- Carries three small blades under a robotic mower at 2,500 rpm, in both directions.
- Datum: the underside of the aluminium hub's flange, up positive. The flange is 38 mm across. A 16 mm spigot stands 3 mm down from it, and three M4 threads lie on a 14.5 mm radius.
- Blades: 35 x 18 x 0.6 mm, 2.5 g, loose on shoulder screws. The pivot is 9 mm from the inner end. Tips must run on a 110 mm radius, with each blade's room between 6.0 and 4.9 mm below the datum. A blade that hits a stone must be able to fold right back under cover.
- Each blade screw (2.2 g) needs a durable M4 thread, since blades are changed often.
- A fixed guard above: its underside is 9.2 mm up, its skirt 110 mm in radius inside.
- Motor torque 0.16 N m at most.
- Stones, wet grass, hose.
- 60,000 a year.

With the tips at 110 mm and 26 mm of blade beyond the pivot, the pivots lie on an 84 mm radius. A blade folded inward then reaches out to 93.4 mm at its corners, so I make the disc 95 mm in radius and it hides the blade completely.

At 2,500 rpm a blade pulls with 16 N, and screw and insert add 18 N, so each pivot holds 34 N. That is easy for PA6-GF30, which is also tough against stones. A disc of 1 mm steel sheet would be heavier and take longer to stop.

The plate is 3 mm thick. An upright rim, 7 mm high in all, and six ribs stiffen it, all on the upper side, away from the grass. At each pivot a boss of 12.6 mm holds a heat-set M4 brass insert in a 5.6 mm hole, closed at the top. The boss ends 2.6 mm below the guard, and underneath it sets the blade's height.

A 16.2 mm bore centres the disc on the spigot, and three 4.4 mm holes take its screws.

The part in CadQuery (millimetres):

```python
"""Cutting disc, drawn at the lowest cut: z is up from the lawn, and the brief's datum, the underside of the hub's flange, is at z = 26."""

import math
import cadquery as cq

M4_HOLE = 4.4
CUT_LOW = 20
DISC_R, DISC_Z, DISC_T = 95, 23, 3
HUB_D = (16, 38, 18)
HUB_SCREW_R = 14.5
BLADE_PIVOT_R = 84
BLADE_ANGLES = (0, 120, 240)
BLADE_SHOULDER = (6, 1.1)
INSERT_D, INSERT_LONG, INSERT_HOLE = 6.3, 8, 5.6  # M4 heat-set insert: over its knurls, and the hole that its maker asks


def widening(length, draft=0.7):
    """How far a drafted side moves outward over this length."""
    return length * math.tan(math.radians(draft))


def rib(a, b, root, tip, t=1.6, draft=0.7):
    """A drafted rib along x from a to b, t thick at its tip."""
    grow = 2 * widening(tip - root, draft)
    return (
        cq.Workplane("XY", origin=((a + b) / 2, 0, root))
        .rect(b - a + grow, t + grow)
        .workplane(offset=tip - root)
        .rect(b - a, t)
        .loft(ruled=True)
    )


z, top, seat, bore = DISC_Z, DISC_Z + DISC_T, CUT_LOW + BLADE_SHOULDER[1], HUB_D[0] / 2 + 0.1
disc = (
    cq.Workplane("XZ")
    .polyline([(bore, z), (DISC_R, z), (DISC_R - 0.2, z + 7), (DISC_R - 2.4, z + 7), (DISC_R - 2.6, top), (bore, top)])
    .close()
    .revolve(360, (0, 0), (0, 1))
)

spoke = rib(22, DISC_R - 1.5, top - 1, top + 3, 1.8)
for k in range(6):
    disc = disc.union(spoke.rotate((0, 0, 0), (0, 0, 1), 30 + 60 * k))

# bosses for the blades' M4 inserts
boss_top = seat + INSERT_LONG + 3.5
boss = (
    cq.Workplane("XZ", origin=(BLADE_PIVOT_R, 0, 0))
    .polyline([
        (0, seat),
        (INSERT_D, seat),
        (INSERT_D + widening(z - seat), z),
        (INSERT_D + widening(boss_top - z), z),
        (INSERT_D, boss_top),
        (0, boss_top),
    ])
    .close()
    .revolve(360, (0, 0), (0, 1))
)
for angle in BLADE_ANGLES:
    disc = disc.union(boss.rotate((0, 0, 0), (0, 0, 1), angle))

insert_holes = (
    cq.Workplane("XY", origin=(0, 0, seat - 1))
    .polarArray(BLADE_PIVOT_R, 0, 360, len(BLADE_ANGLES))
    .circle(INSERT_HOLE / 2)
    .extrude(INSERT_LONG + 2.5)
)
hub_screws = (
    cq.Workplane("XY", origin=(0, 0, z - 1))
    .polarArray(HUB_SCREW_R, 60, 360, len(BLADE_ANGLES))
    .circle(M4_HOLE / 2)
    .extrude(DISC_T + 2)
)

result = disc.cut(insert_holes).cut(hub_screws)
```
